Case for a snare drum's on-off mechanism, 3,000 a year. Datum: the middle of its flat back; x across, y toward the batter head, z outward.

- Two greased slides, 26 mm wide and 16 high with 1.5° draft, run along y, 0.2 mm off the back plate. Together they sweep y = -31.5 to 31.5.
- A 9 mm knob neck leaves at the top, axis z = 6.2. A tongue 14 x 5 mm leaves at the bottom.
- A steel lever, 2.5 mm thick with an 8 mm bore, pivots at x = 4, y = 10.5, its back at z = 20. A 0.6 mm wave washer, a 16 mm washer and an M4 screw hold it. It must turn freely.
- An 8 mm roller on the lever, 12 mm from the pivot, reaches down to z = 12.4 and drives the upper slide. It must stop at 70° and 180° from x.
- M3 x 10 screws come through the 3 mm back plate, 34.5 x 48 mm apart.

A 100 N shove, 76 mm from the pivot, must not break the stops.

Channel, pivot and stops must stay in line with each other, so they are one zinc die casting, chromed, with its back open for the slides.

The case is 70 mm long and 19 high with 2.6 mm walls. Its channel is 26.4 mm wide, 0.2 mm more than the slides on each side, and leaves them 0.9 mm at each end. The ends have openings for neck and tongue.

The roller passes through a curved slot in the roof, 8.4 mm wide, whose ends are the stops. The shove puts 100 x 76 / 12 = 633 N on one, or 633 / (8 x 2.6) = 30 MPa.

The lever turns on a 7.9 mm stud with an M4 thread, on a 1 mm pad. The stud is 3.1 mm high: lever plus wave washer. The screw therefore clamps its washer on the stud, and the lever stays free.

Bosses at the sides, 12 mm high, take the M3 screws in threads 8 mm deep.

The model, in FreeCAD:

```python
"""Strainer housing."""

import FreeCAD as App
import Part
from FreeCAD import Vector
import math

DRAFT, ROOT = 1.5, 0.4  # of the castings: draft, and radius of inside corners
PLAY = 0.2  # between castings that slide
DEPTH = 165
MIDDLE = DEPTH / 2
HOUSING_L, HOUSING_H, HOUSING_WALL = 70, 19, 2.6
CASE_SCREWS, CASE_BOSS_D, CASE_BOSS_H, CASE_THREAD, CASE_DRILL = (34.5, 48), 7, 12, 8, 9.5
SLIDE_W = 26
SLIDE_H = 16
BOLT_Z = 6
TONGUE_W = 14
TONGUE_T = 5
PIVOT_X, PIVOT_Y, CRANK, PAST_CENTRE, THROW = 4, 93, 12, 20, 110
LEVER_T = 2.5
WAVE_H = 0.6
PAD_D, PAD, STUD_D, STUD_H = 15, 1, 8, LEVER_T + WAVE_H
ROLLER_D = 8
NECK_D = 9


def inset(height):
    """How far the draft brings a wall in over a height."""
    return height * math.tan(math.radians(DRAFT))


def drafted(centres, radius, height):
    """A drafted solid on z = 0 with round corners about two or four centres, counterclockwise."""
    turn = 360 / len(centres)
    outlines = []
    for r, z in ((radius, 0), (radius - inset(height), height)):
        arcs = [
            Part.makeCircle(r, Vector(x, y, z), Vector(0, 0, 1), 90 + (i - 1) * turn, 90 + i * turn)
            for i, (x, y) in enumerate(centres)
        ]
        edges = []
        for arc, following in zip(arcs, arcs[1:] + arcs[:1]):
            a = arc.valueAt(arc.LastParameter)
            b = following.valueAt(following.FirstParameter)
            edges += [arc, Part.makeLine(a, b)]
        outlines.append(Part.Wire(edges))
    return Part.makeLoft(outlines, True, True)


def rounded_block(width, length, radius, height, top_radius):
    """A drafted block with rounded corners that stands on z = 0."""
    x, y = width / 2 - radius, length / 2 - radius
    block = drafted([(x, y), (-x, y), (-x, -y), (x, -y)], radius, height)
    return block.makeFillet(top_radius, [e for e in block.Edges if e.CenterOfMass.z > height - 0.01])


def make_tapped(d, pitch, thread, drilled):
    """A blind tapped hole that runs up from z = 0."""
    core = (d - pitch) / 2
    points = [(0, 0), (d / 2, 0), (d / 2, thread), (core, thread), (core, drilled), (0, drilled + 0.6 * core), (0, 0)]
    profile = Part.Face(Part.makePolygon([Vector(x, 0, z) for x, z in points]))
    return profile.revolve(Vector(0, 0, 0), Vector(0, 0, 1), 360)


pivot = Vector(PIVOT_X, PIVOT_Y - MIDDLE, HOUSING_H)
inside = SLIDE_W + 2 * PLAY
outside = inside + 2 * HOUSING_WALL

housing = rounded_block(outside, HOUSING_L, 4, HOUSING_H, 2)

# screw bosses, with fillets where they meet the side walls
boss = drafted([(CASE_SCREWS[0] / 2, 0), (-CASE_SCREWS[0] / 2, 0)], CASE_BOSS_D / 2, CASE_BOSS_H)
bosses = [boss.translated(Vector(0, side * CASE_SCREWS[1] / 2, 0)) for side in (-1, 1)]
housing = housing.multiFuse(bosses).removeSplitter()
corners = [
    e
    for e in housing.Edges
    if 1 < e.CenterOfMass.z < CASE_BOSS_H + 0.1
    and abs(e.CenterOfMass.x) < outside / 2
    and abs(e.CenterOfMass.y) < (CASE_SCREWS[1] + CASE_BOSS_D) / 2
]
housing = housing.makeFillet(ROOT, corners)

pocket = rounded_block(inside, HOUSING_L - 2 * HOUSING_WALL, 1.5, SLIDE_H + 2 * PLAY, ROOT)
housing = housing.cut(pocket)

for side, width, height in ((1, NECK_D + 1.2, BOLT_Z + NECK_D / 2 + 0.7), (-1, TONGUE_W + 2 * PLAY, TONGUE_T + 2 * PLAY)):  # ways out for neck and tongue
    y = side * HOUSING_L / 2 - 2 * HOUSING_WALL
    top = width / 2 - inset(height)
    section = Part.makePolygon([
        Vector(-width / 2, y, 0),
        Vector(width / 2, y, 0),
        Vector(top, y, height),
        Vector(-top, y, height),
        Vector(-width / 2, y, 0),
    ])
    way_out = Part.Face(section).extrude(Vector(0, 4 * HOUSING_WALL, 0))
    housing = housing.cut(way_out)


def polar(radius, angle):
    """A point around the pivot."""
    a = math.radians(angle)
    return Vector(radius * math.cos(a), radius * math.sin(a), 0)


# the slot's ends stop the lever
start = 90 - PAST_CENTRE + 1
end = start + THROW - 2
middle = (start + end) / 2
inner = CRANK - ROLLER_D / 2 - PLAY
outer = CRANK + ROLLER_D / 2 + PLAY
slot_r = (outer - inner) / 2
arcs = [
    Part.Arc(polar(outer, start), polar(outer, middle), polar(outer, end)),
    Part.Arc(polar(outer, end), polar(CRANK, end) + polar(slot_r, end + 90), polar(inner, end)),
    Part.Arc(polar(inner, end), polar(inner, middle), polar(inner, start)),
    Part.Arc(polar(inner, start), polar(CRANK, start) + polar(slot_r, start - 90), polar(outer, start)),
]
slot = Part.Face(Part.Wire([arc.toShape() for arc in arcs])).extrude(Vector(0, 0, -HOUSING_WALL))
housing = housing.cut(slot.translated(pivot))

stud = Part.makeCylinder(PAD_D / 2, PAD, pivot).fuse(
    Part.makeCylinder((STUD_D - PLAY / 2) / 2, PAD + STUD_H, pivot)
)
housing = housing.fuse(stud).removeSplitter()
housing = housing.cut(Part.makeCylinder(4 / 2, HOUSING_H + PAD + STUD_H, Vector(pivot.x, pivot.y, 0)))

tapped = make_tapped(3, 0.5, CASE_THREAD, CASE_DRILL)
for x in (-CASE_SCREWS[0] / 2, CASE_SCREWS[0] / 2):
    for y in (-CASE_SCREWS[1] / 2, CASE_SCREWS[1] / 2):
        housing = housing.cut(tapped.translated(Vector(x, y, 0)))

result = housing
Part.show(result)
```
